- Holds the leads at the outer end of a drone's hollow arm, so that folding the arm doesn't pull on their soldered ends.
- Datum: axis of the arm tube, z up; depth measured inward from the tube's outer end.
- Tube bore: 27 mm, smooth.
- Leads: two power wires and a thin signal pair, together about 9.8 mm across. They are already threaded, with plugs on, when this part is fitted.
- Past the tube's end the leads must turn down within 14 mm, into an opening below the axis.
- A 4 mm screw tip stands in the tube at a depth of 14 mm; the part sits deeper than 17 mm.
- The bundle may push or pull with a few newtons.
- Damp, 0 to 40 °C. Yearly need: 12,000.

Plugs are already on the leads, so the part can't be threaded over them. It is a flat disc with a slit, opened and laid round the bundle, then pushed into the tube. A flat shape with straight edges can be cut from EPDM sheet on a steel-rule die, which costs little to make. The slit is a single cut of no width, which one rule makes. A slit 1 mm wide wouldn't suit that die: two 0.7 mm rules with their edges 1 mm apart leave only 0.3 mm for the strip of rubber between them. The program draws the cut as a hairline of 0.05 mm, so that it shows in the solid; the die's drawing has one line there.

The disc is 27.8 mm across in the 27 mm bore, so it grips by 0.4 mm all round. Its 6 mm thickness helps it to stand square. The hole is 8.6 mm, smaller than the bundle, so the rubber clamps the leads once the tube closes the slit.

The hole sits 5.5 mm above the centre, so the leads leave high in the tube and have more room to turn down. Above it 4.1 mm of rubber remain, through which the slit runs to the rim.

CAD program (CadQuery, mm):

```python
"""Pod bung. y points up in the tube (the brief's z); z runs outward along the tube from the bung's inner face, 27 mm deep."""

import cadquery as cq

MOTOR_R = 814
TUBE_D, TUBE_WALL = 30, 1.5
RUBBER_GRIP = 0.4  # on each side of the disc
BUNG_T = 6
BUNG_HOLE = 8.6
BUNG_SLIT = 0.05  # a single cut of no width, drawn as a hairline
POD_BUNG = (MOTOR_R - 88, 0, 5.5)
height = POD_BUNG[2]

disc = (
    cq.Workplane("XY")
    .circle(TUBE_D / 2 - TUBE_WALL + RUBBER_GRIP)
    .moveTo(0, height)
    .circle(BUNG_HOLE / 2)
    .extrude(BUNG_T)
)
slit = (
    cq.Workplane("XY")
    .center(0, 3 * height)
    .rect(BUNG_SLIT, 4 * abs(height))
    .extrude(BUNG_T)
)

result = disc.cut(slit)
```
